In a ball machine a tilting chute leads balls to a driven wheel. At high lobs the chute's floor tips backward, so a flexible track on it must keep the ball rolling forward.

- Datum: the floor's lip on the ball's line, x up the floor, z off it.
- Floor: aluminium, 1.5 thick, 172 long and 75 wide. It can be drilled for 4 mm rivets at x 57.5, 26 either side of the line.
- The wheel's tread passes 70 over the floor near x 30. Balls are 65.4 to 68.6 across and weigh 58 g. The track must press each one lightly on the wheel.
- Up to 21° of elevation the track's tail rests on the floor. Above that a fixed ramp, 26 wide, rises through a slot, 30 wide, in the floor's last 49 and carries the tail. At 60° the track stands about 35° off the floor.
- It bends at every change of aim, and its tail slides on the ramp. 2,000 a year.

The track must bend through 35° again and again, so it is 301 spring strip, laser-cut and bent in a small press tool. Most of the bend lies in a neck 56 long: 35° over 56 is a radius of 92, and 193,000 × 0.15 / 92 = 315 MPa at 0.3 thick. The strip springs back from over 1,000. Twice the thickness would double the stress and push the ball eight times as hard.

Two legs, 18 wide, run from riveted feet to the nose and hold it 9 over the lip. That leaves about 62 under the tread, less than the smallest ball, so the legs give way and press the ball on the wheel.

From the nose the neck, 26 wide, runs back between the legs to a blade that carries the ball. The blade narrows from 60 to 36 at the tail, still wider than the ramp and its slot, so that it can rest on either the ramp or the floor. Its edges are brushed so that it slides.

CAD program (FreeCAD, mm):

```python
"""Chute tongue. The ball's track, of spring strip; x runs from its nose to its tail. The origin is under the nose's front edge,
9 over the floor's lip, and x falls 2.9 degrees toward the floor. As the chute tilts, the ramp holds the tail up and the neck bends, so that
the blade always falls to the driven wheel. Two legs press the ball lightly on that wheel, which rolls it on over the nose."""

import FreeCAD as App
import Part
from FreeCAD import Vector
from math import atan2, cos, degrees, radians, sin, tan

SIDES = (-1, 1)
TONGUE_LONG, TONGUE_THICK, TONGUE_BEND_R, TONGUE_RISE = 180, 0.3, 1.2, 9          # its nose stands this high over the chute's lip
TONGUE_NOSE, TONGUE_NECK, TONGUE_BLADE = (14, 70), (70, 26), (60, 36)             # where nose and neck end, and their widths; the blade's width at each end
TONGUE_LEG, TONGUE_KNEE, TONGUE_FOOT, TONGUE_RIVET = 18, 16, (49.5, 16), 4        # each leg's width and first bend; where its foot begins, and its length


def rounded(corners):
    """A face with corners (x, y, radius)."""
    points = [Vector(x, y, 0) for x, y, _ in corners]
    turns = []
    for i, (_, _, r) in enumerate(corners):
        back = (points[i - 1] - points[i]).normalize()
        ahead = (points[(i + 1) % len(points)] - points[i]).normalize()
        angle = back.getAngle(ahead) / 2
        start = points[i] + back * (r / tan(angle))
        middle = points[i] + (back + ahead).normalize() * (r / sin(angle) - r)
        end = points[i] + ahead * (r / tan(angle))
        turns.append((start, middle, end))
    edges = []
    for i, (start, middle, end) in enumerate(turns):
        edges.append(Part.LineSegment(turns[i - 1][2], start).toShape())
        if corners[i][2]:
            edges.append(Part.Arc(start, middle, end).toShape())
    return Part.Face(Part.Wire(edges))


def fold(plane, a, b, angle, thick, radius=None):
    """A bend along the edge a to b of a sheet that lies on plane, to its right. Gives the bend and the plane of the flange: x along the edge, y outward."""
    a, b = plane.multVec(Vector(*a, 0)), plane.multVec(Vector(*b, 0))
    along, up, radius = (b - a).normalize(), plane.Rotation.multVec(Vector(0, 0, 1)), radius or thick
    hinge = a + up * (thick + radius if angle > 0 else -radius)
    axis = along * (1 if angle > 0 else -1)
    profile = Part.Face(Part.makePolygon([a, b, b + up * thick, a + up * thick, a]))
    bend = profile.revolve(hinge, axis, abs(angle))
    turn = App.Rotation(axis, abs(angle))
    z_dir = turn.multVec(up)
    flange = App.Placement(hinge + turn.multVec(a - hinge), App.Rotation(along, z_dir.cross(along), z_dir, "ZXY"))
    return bend, flange


def pierce(shape, d, points, way, deep=12):
    """Holes through the wall at each point, along way."""
    return shape.cut([Part.makeCylinder(d / 2, deep, p - way * (deep / 2), way) for p in points])


def own(place, x, y, z):
    """A point of the brief's frame, in the frame of a placed piece."""
    return place.inverse().multVec(Vector(x, y, z))


TONGUE_DROOP = degrees(atan2(TONGUE_RISE, TONGUE_LONG))
TONGUE_ON = App.Placement(Vector(0, 0, TONGUE_RISE), App.Rotation(Vector(0, 1, 0), TONGUE_DROOP))
TONGUE_RIVETS = [(TONGUE_FOOT[0] + TONGUE_FOOT[1] / 2, s * (TONGUE_NOSE[1] - TONGUE_LEG) / 2) for s in SIDES]
TONGUE_HOLE = TONGUE_RIVET + 0.2

(nose, wide), (neck, narrow), (heel, sole) = TONGUE_NOSE, TONGUE_NECK, TONGUE_FOOT
drop = -own(TONGUE_ON, heel, 0, 0).z
knee = round(degrees(atan2(drop, heel - TONGUE_KNEE)))
half = [(0, wide / 2, 3), (TONGUE_KNEE, wide / 2, 0), (TONGUE_KNEE, wide / 2 - TONGUE_LEG, 0), (nose, wide / 2 - TONGUE_LEG, 1.8), (nose, narrow / 2, 1.8),
        (neck, narrow / 2, 4), (neck, TONGUE_BLADE[0] / 2, 6), (TONGUE_LONG, TONGUE_BLADE[1] / 2, 3)]
up = Vector(0, 0, TONGUE_THICK)
tongue = rounded([(x, -y, r) for x, y, r in half] + half[::-1]).extrude(up)
pieces = []
for _, y in TONGUE_RIVETS:
    bend, leg = fold(App.Placement(), (TONGUE_KNEE, y + TONGUE_LEG / 2), (TONGUE_KNEE, y - TONGUE_LEG / 2), -knee, TONGUE_THICK, TONGUE_BEND_R)
    slope = radians(knee + TONGUE_DROOP)
    long = ((TONGUE_ON * leg).Base.z - (TONGUE_BEND_R + TONGUE_THICK) * (1 - cos(slope))) / sin(slope)
    shin = Part.makeBox(TONGUE_LEG, long, TONGUE_THICK).transformed(leg.toMatrix())
    ankle, foot = fold(leg, (0, long), (TONGUE_LEG, long), degrees(slope), TONGUE_THICK, TONGUE_BEND_R)
    pad = rounded([(0, 0, 0), (TONGUE_LEG, 0, 0), (TONGUE_LEG, sole, 2), (0, sole, 2)]).extrude(up)
    pieces += [bend, shin, ankle, pad.transformed(foot.toMatrix())]
tongue = tongue.multiFuse(pieces).removeSplitter()
tongue = pierce(tongue, TONGUE_HOLE, [own(TONGUE_ON, x, y, 0) for x, y in TONGUE_RIVETS], TONGUE_ON.inverse().Rotation.multVec(Vector(0, 0, 1)))

result = tongue
Part.show(result)
```
